Here is the moving iron of a small relay. It rocks 2.9 degrees on the yoke's edge and works both poles. Datum: that edge and the centreline.

- Yoke: two ears rise 0.95 mm above the edge, from 6.2 to 8 mm out each side and 1.5 mm thick, measured from the edge toward the pole. They must keep the armature in place.
- Pole: 8 mm across, centred 9.1 mm from the edge, on a 4.5 mm core. The armature lands on a pip in its middle, 2 mm across and 0.05 mm high.
- Return spring: 2.4 N, pulling 3.1 mm behind the edge, with hooks of 0.4 mm wire, 2.8 mm inside.
- Contact carrier on top: two 1.6 mm posts, 3.9 mm ahead of the edge and 3.2 mm either side. Its cheeks are 16.2 mm apart.
- Live terminals: corners of 1.2 mm radius, centred 16.4 mm ahead and 5.8 mm out. Keep 3 mm of air.

It must release cleanly and not rust in a cabinet at 55 °C. 2,000,000 a year.

The core has 15.9 mm² of iron, and the armature should not choke it. At 1.2 mm thick, the waist between the ears has 12.1 x 1.2 = 14.5 mm², and the section through the post holes 15.1 mm². That is close enough for a light part. Soft steel strip is pierced and blanked, then annealed for low remanence and nickel plated against rust. The pole's pip keeps a 0.05 mm gap, so that what remanence is left does not hold the armature down.

The plate is 16 mm wide ahead of the ears and has shoulders behind them, so two side notches embrace the ears with 0.15 mm of play. They locate it both ways without a pin.

Toward the tip it narrows to the pole's own 8 mm, with 2 mm corners. Square corners would come within 2.6 mm of the live terminals; rounded, they stay 3.3 mm away.

Behind the edge a tail 2.2 mm wide is waisted to 1.5 mm where the spring pulls, so the hook stays in the waist and the lever close to 3.1 mm. Two 1.7 mm holes take the carrier's posts.

The model, in build123d:

```python
"""Armature."""

from build123d import *

YOKE_T = 1.5
HINGE_Y = 9.3
EAR_X = 6.2
EAR_PLAY = 0.15
YOKE_W = 16
COIL_Y = 18.4
POLE_D = 8
ARM_T = 1.2
ARM_HEEL = -1.7
POST_X = 3.2
POST_Y = 3.9
POST_D = 1.6
POSTS, POST_HOLE = ((POST_X, POST_Y), (-POST_X, POST_Y)), POST_D + 0.1
SPRING_ARM = 3.1
ANCHOR_L = 4.7
ANCHOR_W = 2.2
NECK = 1.5


def profile(corners):
    """A face from its corners, (x, y) or (x, y, radius)."""
    with BuildSketch() as face:
        with BuildLine():
            Polyline([c[:2] for c in corners], close=True)
        make_face()
        for x, y, r in (c for c in corners if len(c) == 3):
            fillet(face.vertices().sort_by_distance((x, y, 0))[0], r)
    return face.sketch


def flipped(corners):
    return [(-x, *rest) for x, *rest in reversed(corners)]


def both(half):
    return half + flipped(half)


HOOK_TAB = [(ANCHOR_W / 2, -ANCHOR_L, 0.4), (ANCHOR_W / 2, -SPRING_ARM - 0.7), (NECK / 2, -SPRING_ARM - 0.5, 0.4),
            (NECK / 2, -SPRING_ARM + 0.5, 0.4), (ANCHOR_W / 2, -SPRING_ARM + 0.7)]
ARM_OUTLINE = both(HOOK_TAB + [(1.7, ARM_HEEL, 0.6), (EAR_X + 1, ARM_HEEL, 0.6), (EAR_X + 1, -EAR_PLAY), (EAR_X - EAR_PLAY, -EAR_PLAY),
                               (EAR_X - EAR_PLAY, YOKE_T + EAR_PLAY), (YOKE_W / 2, YOKE_T + EAR_PLAY), (YOKE_W / 2, 4.2, 0.6),
                               (POLE_D / 2, 8.6, 1), (POLE_D / 2, COIL_Y - HINGE_Y + POLE_D / 2, 2)])

with BuildPart() as armature:
    with BuildSketch():
        add(profile(ARM_OUTLINE))
        with Locations(*POSTS):
            Circle(POST_HOLE / 2, mode=Mode.SUBTRACT)
    extrude(amount=ARM_T)

result = armature.part
```
